This part passes the push of a clamp's slider to its return spring, an estimated 15 to 36 N, and keeps chips off that spring, which sits on a 9.47 mm guide rod. Taking the rod's axis and the rear cross plate's front face as datum, with the slider fully forward, the slider's rear face stands at 36.4 mm, its heel (2.2 mm wide, 2 mm high, centred 8.9 mm above the axis) ends at 33.6 mm, and the 12.5 mm spring needs its seat at 34.8 mm; the 2.66 mm thick plate carries two horns, 11.6 mm across with tops 8.24 mm above the axis, as a slideway. The slider travels 22 mm rearward between walls 13.84 mm apart, whose tops lie 4.7 mm above the axis, and 100,000 pieces are needed a year for indoor use in oil mist.

One piece has to seat the spring, take the heel's push and roof the spring over. Soft 1.21 mm DC01 strip from a progressive die does this cheaply and takes the tight 0.7 mm inside bend at the front.

The front is an eye with a 9.7 mm hole that runs on the rod. It is 13.2 mm wide, to pass between the walls. A notch 2.6 mm wide runs from the hole up through the bend, and the heel pushes on its end, in the roof's edge.

That push acts 8.9 mm above the spring's line, so it presses the tail down. The cover is 37.2 mm long and still overlaps the rear plate by 1.2 mm when fully forward, so the tail always rests on the horns.

The skirts run 0.8 mm above the walls' tops and leave chips little gap. They start 2.2 mm behind the eye's face, clear of the front bend.

The model, in build123d:

```python
"""Cover. About the rod's axis at its eye, on which the spring presses."""

from build123d import *

SHEET, BEND_R = 2.66, 4  # only bent_section's defaults: the cover gives its own thickness and radii
COVER_T, COVER_R, COVER_HALF, COVER_TOP, SKIRT = 1.21, 1.3, 7.5, 9.5, 4
COVER_L = 37.2
EYE_R, EYE_NECK, EYE_HALF, EYE_D, SKIRT_START = 0.7, 4.6, 6.6, 9.7, 2.2
HEEL_W = 2.2
HEEL_L = 2.4


def both_sides(half):
    """The corners of a symmetric outline from those on its positive side."""
    return half + [(-a, b, r) for a, b, r in reversed(half)]


def outline(corners):
    """A face from corners (x, y, radius)."""
    with BuildSketch() as sketch:
        with BuildLine():
            Polyline([c[:2] for c in corners], close=True)
        make_face()
        for x, y, radius in corners:
            if radius:
                fillet(sketch.vertices().sort_by_distance((x, y, 0))[0], radius)
    return sketch.sketch


def bent_section(middle, thickness=SHEET, radius=BEND_R):
    """The edge view of a bent sheet from the corners of its middle line."""
    with BuildSketch() as sketch:
        with BuildLine():
            FilletPolyline(middle, radius=radius + thickness / 2)
        trace(line_width=thickness)
    return sketch.sketch


EYE_OUTLINE = both_sides([(EYE_NECK, COVER_TOP, 0), (EYE_NECK, 7, 0), (EYE_HALF, 4, 1), (EYE_HALF, -EYE_HALF, 3)])
HEEL_NOTCH = HEEL_W / 2 + 0.2  # runs on from the eye's hole through the bend
EYE_HOLE = both_sides([(EYE_D / 2, -EYE_D / 2, 4.8), (EYE_D / 2, EYE_D / 2, 3.4), (HEEL_NOTCH, EYE_D / 2, 0), (HEEL_NOTCH, COVER_TOP, 0)])

y, top = COVER_HALF - COVER_T / 2, COVER_TOP - COVER_T / 2
with BuildPart() as cover:
    with BuildSketch(Plane.XZ):
        add(bent_section([(-5, top), (-COVER_T / 2, top), (-COVER_T / 2, -10)], COVER_T, EYE_R))
    extrude(amount=10, both=True)
    with BuildSketch(Plane.YZ):
        add(outline(EYE_OUTLINE))
    extrude(amount=10, both=True, mode=Mode.INTERSECT)
    with BuildSketch(Plane.YZ.offset(-COVER_L)):
        add(bent_section([(-y, COVER_TOP - SKIRT), (-y, top), (y, top), (y, COVER_TOP - SKIRT)], COVER_T, COVER_R))
    extrude(amount=COVER_L - SKIRT_START)
    with BuildSketch(Plane.YZ):
        add(outline(EYE_HOLE))
    extrude(amount=-HEEL_L, mode=Mode.SUBTRACT)

result = cover.part
```
